- Links three things in a robot's wrist: the housing above, the tool reducer hung below it, and the upright motor that drives the reducer.
- Datum: the reducer's upper flange face.
- Reducer: flange Ø133, twelve M5 screws from below on Ø123; spigot Ø100 x 8 with its own O-ring.
- Housing: underside 30 mm above the datum, floor 20 mm thick with a bore Ø106; it has the threads for the twelve screws.
- Motor: face 50 mm above the datum, 80 mm flange, pilot Ø70 x 3, four M5 on Ø90; needs a seal under it.
- Grease is filled and vented from outside, through an M8 nipple and an M8 screw plug.
- A 6 mm gauge pin in the rim sets the tool's zero.
- Loads: 450 N m tilting, 612 N m torque. 200 a year.

Everything here is round and on one axis, so the piece is turned from thick tube in 6061-T6, light at the end of the arm.

The lower body is 133 mm across and 30 mm high and lies between reducer and housing. The twelve screws pass right through it, so they clamp it between reducer and housing, and the load needs no threads here. Tilting adds at most 4 x 450 / (12 x 0.123) = 1.2 kN to a screw.

A 105.9 mm spigot, 20 mm high, fills the housing's bore and ends level with its floor, where the motor sits. Its 70 mm bore centres the motor, and a groove takes a 1.5 mm O-ring. Below, a 100 mm bore 12 mm deep takes the reducer's spigot and leaves 4 mm for grease.

Two radial ports, opposite each other and midway between screws, serve for filling and venting. The gauge hole is in the same rim.

The part in CadQuery (millimetres):

```python
"""J4 adapter. z points up to the motor, and z = 0 is the reducer's output face; the datum, its upper flange face, is at z = 48."""

import math
import cadquery as cq


def polar(length, angle, start=(0, 0)):
    return (start[0] + length * math.cos(math.radians(angle)), start[1] + length * math.sin(math.radians(angle)))


def ring(diameter, count, first=0):
    return [polar(diameter / 2, first + 360 * k / count) for k in range(count)]


TOOL_DROP = 190
LEAD_IN = 0.8
PILOT_PLAY = 0.1
CLEAR = {3: 3.4, 4: 4.5, 5: 5.5, 6: 6.6, 8: 9, 10: 11, 12: 13.5}
PORT = 8
PORT_SPOT = 14
MOTOR_80 = dict(pilot=70, screw=5, holes=ring(90, 4, 45), seal=(73, 1.5))
J4_REDUCER = dict(flange=(133, 48), spigot=(100, 56), screw=5, holes=ring(123, 12, 15), motor_at=98)
FACE_GROOVES = {1.5: (1.15, 2), 2: (1.5, 3)}
J4_ZERO_ANGLE, J4_ZERO_HOLE, J4_ZERO_DEEP = 60, 6, 8  # a two-pin gauge joins the rims of the adapter and of the tool flange under the reducer
WRIST_SIDE = [(-250, -78, 2), (-70, -78, 140), (20, -40, 10), (10, 44, 10), (-126, 67, 170), (-186, 225, 8), (-250, 225, 2)]
ADAPTER_D, ADAPTER_SPIGOT, J4_TAP_DEPTH = 133, 106, 15
FLANGE_THICK = 35
J4_RECESS = 3
J4_FACE = -TOOL_DROP + FLANGE_THICK - J4_RECESS


def chamfered(corners):
    """Points (r, z) of a turned profile from corners (r, z) or (r, z, chamfer)."""
    points = []
    for k, corner in enumerate(corners):
        here = cq.Vector(*corner[:2])
        ways = [cq.Vector(*corners[j % len(corners)][:2]) - here for j in (k - 1, k + 1)]
        points += [here + way.normalized() * corner[2] for way in ways] if len(corner) > 2 else [here]
    return [(p.x, p.y) for p in points]


def radial(angle, height):
    """A plane whose normal points away from the part's axis, for a grease port or the gauge hole."""
    return cq.Plane(origin=(0, 0, height), xDir=(0, 0, 1), normal=(*polar(1, angle), 0))


def radial_hole(plane, diameter, start):
    """The tool for a round hole from a distance off the part's axis out through the rim."""
    return cq.Workplane(plane).workplane(offset=start).circle(diameter / 2).extrude(ADAPTER_D - start)


WRIST_UNDER = WRIST_SIDE[0][1]
ADAPTER_SEAT = WRIST_UNDER - 2
ADAPTER_LOW, ADAPTER_SHOULDER, ADAPTER_TOP = J4_REDUCER["flange"][1], ADAPTER_SEAT - J4_FACE, J4_REDUCER["motor_at"]
ADAPTER_PROFILE = [(J4_REDUCER["spigot"][0] / 2, ADAPTER_LOW, LEAD_IN), (ADAPTER_D / 2, ADAPTER_LOW, 0.5), (ADAPTER_D / 2, ADAPTER_SHOULDER, 0.5), ((ADAPTER_SPIGOT - PILOT_PLAY) / 2, ADAPTER_SHOULDER),
                   ((ADAPTER_SPIGOT - PILOT_PLAY) / 2, ADAPTER_TOP, LEAD_IN), (MOTOR_80["pilot"] / 2, ADAPTER_TOP, LEAD_IN), (MOTOR_80["pilot"] / 2, ADAPTER_LOW + 12, 1), (J4_REDUCER["spigot"][0] / 2, ADAPTER_LOW + 12)]
ADAPTER_PORTS = [radial(angle, ADAPTER_LOW + 20) for angle in (270, 90)]
PORT_SEAT, ADAPTER_ZERO = ADAPTER_D / 2 - 5, radial(J4_ZERO_ANGLE, ADAPTER_LOW + 8)

# The groove of the O-ring under the motor's flange
bore, cord = MOTOR_80["seal"]
deep, wide = FACE_GROOVES[cord]

top = cq.Workplane("XY", origin=(0, 0, ADAPTER_TOP))
adapter = (
    cq.Workplane("XZ")
    .polyline(chamfered(ADAPTER_PROFILE))
    .close()
    .revolve(360, (0, 0), (0, 1))
    .copyWorkplane(top)
    .pushPoints(J4_REDUCER["holes"])
    .hole(CLEAR[J4_REDUCER["screw"]])
    .copyWorkplane(top)
    .pushPoints(MOTOR_80["holes"])
    .hole(MOTOR_80["screw"], J4_TAP_DEPTH)
    .copyWorkplane(top)
    .circle((bore + cord + wide) / 2)
    .circle((bore + cord - wide) / 2)
    .cutBlind(-deep)
)
for port in ADAPTER_PORTS:
    adapter = adapter.cut(radial_hole(port, PORT, 30)).cut(radial_hole(port, PORT_SPOT, PORT_SEAT))
adapter = adapter.cut(radial_hole(ADAPTER_ZERO, J4_ZERO_HOLE, ADAPTER_D / 2 - J4_ZERO_DEEP))

result = adapter
```
